A specimen platform stands on a round post, 50 mm in diameter and 90 mm long, that slides in this column for height. Heights are from the column's base.

In normal use the post reaches from 98 to 188 mm, with a wider head on top. A split ring 14 mm thick, 72 mm across, is clamped to the post and rests on the column's end, so that it keeps the height. With the ring loosened, the head must be able to come down at least 10 mm. The platform pulls the post backwards with 8.5 N m. Users lock it by hand from the front.

Below is a plate with four M6 screws on a 62 mm square, entering 10.5 mm. The sides should take M6 slot nuts, 11.5 mm wide and 4 mm thick, for cable guides. Each station also has two columns 105 mm long for the same post, and one section should serve all. 60 stations a year.

Three columns a station come to 368 mm, or 22 m a year, all of one section. Extruding it gives the slots and a rough bore at once, and leaves only sawing, boring, drilling and tapping. A pressed bore of this size can be 0.5 mm out, more than the post's 0.4 mm of play, so it is extruded at 49 mm and bored to 50.4 mm.

The section is 76.2 mm square in 6061, with a 50.4 mm bore and two T-slots in each face. Their mouths are 8 mm and they widen to 13 mm for the nuts. At 158 mm long, the column holds 60 mm of post and leaves 16 mm for lowering the head.

Hand screws press the post against the back of the bore. Their M6 holes are 12 and 48 mm below the top, in the middle of the front face, where the wall is 12.9 mm thick. The lower one takes 8.5 / 0.048 = 177 N. A third hole lies between them. Four M6 threads, 12.5 mm deep, take the base screws. They need metal round them, so the section is solid at its corners. The four 8 mm holes drawn in the top end take nothing and can be left out.

The part in CadQuery (millimetres):

```python
"""Front column."""

import cadquery as cq

COLUMN = 76.2
COLUMN_SCREW = 31
SLOT_AT = 19.05
FRONT_COLUMN_H = 158
WING_DROP = (12, 48)
SPARE_DROP = 30
POST_D = 50
PITCH = {2: 0.4, 2.5: 0.45, 3: 0.5, 4: 0.7, 5: 0.8, 6: 1, 10: 1.5}


def span(size, middle=0):
    return middle - size / 2, middle + size / 2


def drill(body, face, points, d, depth):
    """Holes into a face that looks along its workplane's normal."""
    return body.copyWorkplane(face).pushPoints(points).circle(d / 2).cutBlind(-depth)


def tap(body, face, points, d, depth):
    """Blind threads, drilled two pitches deeper."""
    body = drill(body, face, points, d, depth)
    return drill(body, face, points, d - PITCH[d], depth + 2 * PITCH[d])


COLUMN_SCREWS = [(x, y) for x in span(2 * COLUMN_SCREW) for y in span(2 * COLUMN_SCREW)]
T_SLOT = [(-4, 0), (-4, 2.5), (-6.5, 2.5), (-6.5, 7), (-4, 9.5), (4, 9.5), (6.5, 7), (6.5, 2.5), (4, 2.5), (4, 0)]
height = FRONT_COLUMN_H
drops = (*WING_DROP, SPARE_DROP)

bottom = cq.Workplane(cq.Plane((0, 0, 0), (1, 0, 0), (0, 0, -1)))
top = cq.Workplane("XY", origin=(0, 0, height))
front = cq.Workplane("XZ", origin=(0, -COLUMN / 2, 0))

column = (
    cq.Workplane("XY")
    .rect(COLUMN, COLUMN)
    .extrude(height)
    .edges("|Z")
    .fillet(4)
    .cut(cq.Workplane("XY").circle(POST_D / 2 + 0.2).extrude(height))
)

for x in span(2 * SLOT_AT):
    slot = (
        cq.Workplane("XY")
        .polyline([(x + u, v - COLUMN / 2) for u, v in T_SLOT])
        .close()
        .extrude(height)
    )
    for angle in (0, 90, 180, 270):
        column = column.cut(slot.rotate((0, 0, 0), (0, 0, 1), angle))

column = tap(column, bottom, COLUMN_SCREWS, 6, 12.5)
column = drill(column, top, COLUMN_SCREWS, 8, 15)  # blind holes in the top end; nothing goes in them
column = drill(column, front, [(0, height - drop) for drop in drops], 6, 16)

result = column
```
